We need the upper body shell of a pool-cleaning robot, about 560 mm wide. It closes the body round a hinged lid. Dimensions are in mm from the pool floor under the robot's middle: x across, y forward, z up.

- Chassis: four posts with tops at z 195, at (±239, −219) and (±233, 222). Screws go in from above.
- Lid: 364 wide, from y −207 to 179, flush with the shell. Two steps in its front edge, 13 wide at x ±76, reach 3 further. Two posts under it, 9 across at (±115, −194), end at z 293.3, each in a pocket of the shell.
- Hinge brackets: they bear upward at z 243, with screws at y 199, x ±100 and ±128.
- Latch: its hooks pull up on an edge at y −210, z 290, within x ±24.
- Rear bumper: butts at y −266, but for a tongue within x ±94 that reaches forward to y −224 and lies in a notch in the shell. Side covers and front bumper meet the shell along its lower seam. In the middle the front bumper's grip rises into a notch in the nose, within x ±102 at its foot and up to y 199, z 286.

The lid's seals push up with about 200 N, shared by latch and hinges. Expect sun, chlorinated water and knocks. Air must escape as the robot sinks. Yearly need: 1,500.

Sun and knocks decide the material: ASA, injection moulded, with a 4 mm skin. The mould parts along the seams, and the steps in its parting lean by 3.5° so that its halves shut without rubbing.

The chassis posts lie far below the surface. Each screw therefore sits at the bottom of a deep well that widens upward from 11 mm, with a 3 mm floor on the post. A driver reaches it from above and no head stands proud.

Round the opening hangs a skirt 2.2 mm thick. It stiffens the cut edge, and its lower rim at z 290 is the edge that the latch's hooks catch. The skirt stops short of the front, where the hinge arms swing.

The hinge screws enter long bosses that end at z 243. Ribs 2 mm thick tie these to the skin and give the brackets a broad seat. Slits 2.2 mm wide let the air out.

The model, in build123d:

```python
"""Deck."""

import functools
import math
from build123d import *

WALL, DECK_WALL = 3, 4
DRAFT = 1
SEAM = 0.3
SHUT_OFF = 3.5  # lean of the edges at which the halves of a mould shut on each other
BOSS, PILOT, CLEAR = 8.6, 3.3, 4.6  # for 4.2 mm thread-forming screws
HULL_RIBS = ((30,), (62, 76), (98, 112), (142,), (172,))
HULL_ROWS = [
    (-280, 311, 30, 1, 1, 1, 0, 0),
    (-248, 312, 31, 1, 1, 1, 0, 0),
    (-215, 314, 32, 2, 2, 1, 1, 0),
    (-168, 316, 34, 6, 5, 4, 3, 1),
    (-132, 317, 36, 23, 17, 8, 6, 2),
    (-95, 318, 37, 37, 31, 11, 9, 3),
    (-50, 319, 39, 42, 37, 11, 10, 3),
    (5, 319, 41, 40, 35, 7, 8, 3),
    (60, 317, 43, 33, 28, -2, 2, 3),
    (113, 311, 45, 22, 18, -10, -5, 2),
    (163, 300, 45, 10, 8, -14, -8, 1),
    (199, 286, 44, 1, 0, -12, -7, 0),
    (226, 268, 42, -4, -4, -8, -4, 0),
    (246, 243, 40, -3, -3, -4, -1, 0),
    (259, 212, 38, 2, 2, 1, 1, 0),
    (266, 175, 36, 4, 4, 3, 2, 1),
    (269, 134, 34, 4, 4, 3, 2, 1),
]
NOSE_CENTRE = (90, 125)  # the sections of the nose fan out from this y and z
FLANK_X, FLANK_Z = 280.5, 200  # half the width, at that height
FLANK_LEAN, FLANK_TAPER = 0.03, 0.011  # it narrows upward and toward the nose
TAIL_Y = -266  # seam of deck and rear bumper
SIDE_SEAM = [(TAIL_Y, 255), (-73, 228, 300), (-5, 200, 68), (55, 232, 80), (160, 204, 300), (212, 187)]
NOSE_SEAM = [(240, 200, 30), (252, 218), (320, 218)]
GRIP_FRAME = [(122, -50), (120, -36), (93, -24, 20), (80, 61, 24)]
TONGUE = [(95, -280), (89, -224, 12)]
DECK_SCREWS = [(x * s, y) for x, y in ((239, -219), (233, 222)) for s in (-1, 1)]
DECK_POST_Z = 195
VENT_ROWS = {239: [(-200, -171), (-155, -122)], 180: [(-229, -219), (-203, -174), (-158, -126)], 233: [(113, 150), (163, 198)], 172: [(128, 158), (170, 200), (213, 224)]}
LID_EDGE = [(124, -207, 14), (162, -158, 120), (184, -80, 200), (176, 50, 500), (152, 146, 120), (126, 184, 25)]
SKIRT_Z = 290
SKIRT_WALL = 2.8  # from the lid's outline to the skirt's outer face; the well takes 0.6 of it
SKIRT_END = 118
HINGE_X = 114
LID_TAB_X, LID_TAB = 76, (13, 3)
BRACKET_Y = 199
BRACKET_Z = 243
BRACKET_PITCH = 28
LID_POSTS = [(-115, -194), (115, -194)]
SIDE = Plane.YZ  # sketched in y and z, extruded along x
GRIP = Plane(origin=(0, 0, 0), x_dir=(-1, 0, 0), z_dir=(0, 1, 1))  # square to the slope of the nose
CUT = Mode.SUBTRACT


def slope(degrees):
    return math.tan(math.radians(degrees))


def both(half):
    """The corners of a symmetric outline from those of its right half."""
    return [*half, *((-u, *rest) for u, *rest in reversed(half))]


def rect(width, height, radius=0, at=(0, 0)):
    return [(at[0] + i * width / 2, at[1] + j * height / 2, radius) for i, j in ((-1, -1), (1, -1), (1, 1), (-1, 1))]


def span(u0, u1, v0, v1, radius=0):
    return rect(abs(u1 - u0), abs(v1 - v0), radius, ((u0 + u1) / 2, (v0 + v1) / 2))


def moved_in(points, inset):
    """Each corner of a closed polygon after its sides have moved in, with its two directions and its turn (positive if convex)."""
    hand = math.copysign(1, sum(a.cross(b).Z for a, b in zip(points, points[1:] + points[:1])))
    for before, point, after in zip(points[-1:] + points[:-1], points, points[1:] + points[:1]):
        a, b = (point - before).normalized(), (after - point).normalized()
        yield point + Vector(-a.Y - b.Y, a.X + b.X) * (hand * inset / (1 + a.dot(b))), a, b, hand * math.atan2(a.cross(b).Z, a.dot(b))


def outline(corners, inset=0.0):
    """A closed wire through corners (u, v) or (u, v, radius), moved in by inset."""
    rounds = []
    for corner, (point, a, b, turn) in zip(corners, moved_in([Vector(c[0], c[1]) for c in corners], inset)):
        radius = max(corner[2] - inset * math.copysign(1, turn), 0.3) if corner[2:] and corner[2] else 0
        reach = radius * math.tan(abs(turn) / 2)
        rounds.append((point - a * reach, a, point + b * reach))
    edges = []
    for (start, way, end), (following, _, _) in zip(rounds, rounds[1:] + rounds[:1]):
        if (end - start).length > 1e-6:
            edges.append(Edge.make_tangent_arc(start, way, end))
        if (following - end).length > 1e-6:
            edges.append(Edge.make_line(end, following))
    return Wire(edges)


def prism(corners, z0, z1, draft=0.0, inset=0.0, on=Plane.XY):
    """An outline extruded from z0 to z1; its sides lean in by draft on the way."""
    foot = on.offset(z0) * outline(corners, inset)
    if not draft:
        return Solid.extrude(Face(foot), on.z_dir * (z1 - z0))
    return Solid.make_loft([foot, on.offset(z1) * outline(corners, inset + abs(z1 - z0) * slope(draft))], ruled=True)


def turned(profile, at=(0, 0), on=Plane.XY):
    """A profile of corners (r, z) revolved about the normal of a plane."""
    return (on.location * Pos(*at)) * Solid.revolve(Face(Plane.XZ * outline(profile)), 360, Axis.Z)


def post(d, z0, z1, at=(0, 0), draft=0.0, on=Plane.XY):
    """A round boss or hole: d across at z0, narrowing by draft toward z1."""
    return turned([(0, z0), (d / 2, z0), (d / 2 - abs(z1 - z0) * slope(draft), z1), (0, z1)], at, on)


def pilot(mouth, floor, at=(0, 0), on=Plane.XY, d=PILOT):
    """The cored hole of a thread-forming screw."""
    return post(d + 0.05, mouth, floor, at, 0.55, on)


def rib(a, b, tip, root, width=2.0, on=Plane.XY):
    """A rib from a to b, width thick at its tip and thicker toward its root."""
    along = (Vector(*b) - Vector(*a)).normalized()
    across = Vector(-along.Y, along.X) * width / 2
    return prism([(p.X, p.Y) for p in (Vector(*a) - across, Vector(*b) - across, Vector(*b) + across, Vector(*a) + across)], tip, root, -0.6, on=on)


def mirrored(shapes):
    """The shapes and their mirror images on the other side of the robot."""
    return [*shapes, *(shape.mirror(Plane.YZ) for shape in shapes)]


def refined(rows):
    """The rows with one more between each two, on a smooth curve through them."""
    padded = [[2 * a - b for a, b in zip(*rows[:2])], *rows, [2 * b - a for a, b in zip(*rows[-2:])]]
    middles = [[(9 * (b + c) - a - d) / 16 for a, b, c, d in zip(*padded[k:k + 4])] for k in range(len(rows) - 1)]
    return [row for pair in zip(rows, middles) for row in pair] + rows[-1:]


@functools.cache
def hull(inset=0.0):
    """The body from which deck, lid and front bumper are cut, or that body so far under its skin."""
    sections = []
    for y, z, radius, *heights in refined(HULL_ROWS):
        foot = Vector(0, min(y, NOSE_CENTRE[0]), NOSE_CENTRE[1])
        top, up = (Vector(0, y, z) - foot).length, (Vector(0, y, z) - foot).normalized()
        flank = lambda h: FLANK_X - FLANK_TAPER * (foot + up * h).Y - FLANK_LEAN * ((foot + up * h).Z - FLANK_Z)
        half = [(flank(h), h) for h in (25, top - 2.3 * radius, top - 1.4 * radius, top - 0.55 * radius)]
        half += [(flank(top) - 0.55 * radius, top - 1), (flank(top) - 1.5 * radius, top), *((x, top + h) for xs, h in zip(HULL_RIBS[::-1], heights[::-1]) for x in xs[::-1])]
        poles = [foot + up * p.Y + Vector(p.X, 0, 0) for p, *_ in moved_in([Vector(*c) for c in both(half)], inset)]
        crown = Edge.make_bspline(poles, [0, 0, 0, *range(len(poles) - 2), *[len(poles) - 3] * 3], 3)
        sections.append(Wire([crown, Edge.make_line(poles[-1], poles[0])]))
    return Solid.make_loft(sections)


def below_deck(inset=0.0):
    """All that lies behind and below the deck's seams."""
    return prism([(-340, 420), (TAIL_Y, 420), *SIDE_SEAM, *NOSE_SEAM, (320, 60), (-340, 60)], -340, 340, inset=inset, on=SIDE)


def grip_frame(inset=0.0):
    return prism(both(GRIP_FRAME), 290, 400, inset=inset, on=GRIP)


def tongue(inset=0.0):
    return prism(both(TONGUE), 295, 330, inset=inset)


def well(inset):
    """The lid's opening, which widens upward."""
    return prism(both(LID_EDGE), SKIRT_Z - 30, 380, -0.6, inset - 0.3)


def lid_tabs(y, inset=0.0):
    """Two steps in the lid's front edge, which lies at y."""
    width, length = LID_TAB
    return mirrored([prism(rect(width - 2 * inset, 2 * length, 0, (LID_TAB_X, y)), 260, 310, 0.6 * inset)])


def deck_well(inset, at):
    """A recess for one of the deck's screws."""
    return post(11 - 2 * inset, DECK_POST_Z + WALL + inset, 330, at, -1.2)


BRACKET_SCREWS = [(s * HINGE_X + t * BRACKET_PITCH / 2, BRACKET_Y) for s in (-1, 1) for t in (-1, 1)]


def skirt_zone():
    """The skirt ends behind the hinge arms."""
    return prism([(-230, 280), (SKIRT_END, 280), (SKIRT_END + 100 * slope(SHUT_OFF), 380), (-230, 380)], -200, 200, on=SIDE)


with BuildPart() as inside:
    add(prism(both(LID_EDGE), SKIRT_Z, 345, -0.6, -SKIRT_WALL) & skirt_zone())  # skirt round the well
    add([deck_well(-2.4, at) & prism(rect(40, 40, 0, at), DECK_POST_Z + 1, 340) for at in DECK_SCREWS])
    add([post(15.5, DECK_POST_Z, DECK_POST_Z + 2, at) for at in DECK_SCREWS])
    add([post(BOSS, BRACKET_Z, 300, at, -0.6) for at in BRACKET_SCREWS])
    add([rib((x, y - 13), (x, y + 22), BRACKET_Z, 300, 2) for x, y in BRACKET_SCREWS])  # the hinge brackets bear on these ribs
    add(mirrored([rib((HINGE_X - BRACKET_PITCH / 2, BRACKET_Y), (HINGE_X + 52, BRACKET_Y), BRACKET_Z + 4, 300, 2)]))
    add([pilot(BRACKET_Z, BRACKET_Z + 34, at) for at in BRACKET_SCREWS], mode=CUT)
with BuildPart() as opening:
    add([well(0), *lid_tabs(LID_EDGE[-1][1], -1)])
    add(mirrored([prism(span(103.5, 126.5, -209, -182.5, 2), SKIRT_Z, 306, DRAFT)]), mode=CUT)  # pockets for the lid's posts
    add([prism(rect(17, 21, 1, (x, y - 1.5)), 307, SKIRT_Z + WALL, DRAFT) for x, y in LID_POSTS])
recesses = [deck_well(0, at) for at in DECK_SCREWS] + [post(CLEAR, DECK_POST_Z - 1, DECK_POST_Z + 5, at) for at in DECK_SCREWS]
vents = mirrored([prism(span(x - 1.1, x + 1.1, *ends), 262, 330) for x, slits in VENT_ROWS.items() for ends in slits])
with BuildPart() as deck:
    add(hull())
    add(hull(DECK_WALL).fuse(below_deck(-SEAM), grip_frame(-SEAM), tongue(-SEAM)).cut(inside.part), mode=CUT)
    add([opening.part, *recesses, *vents], mode=CUT)

result = deck.part
```
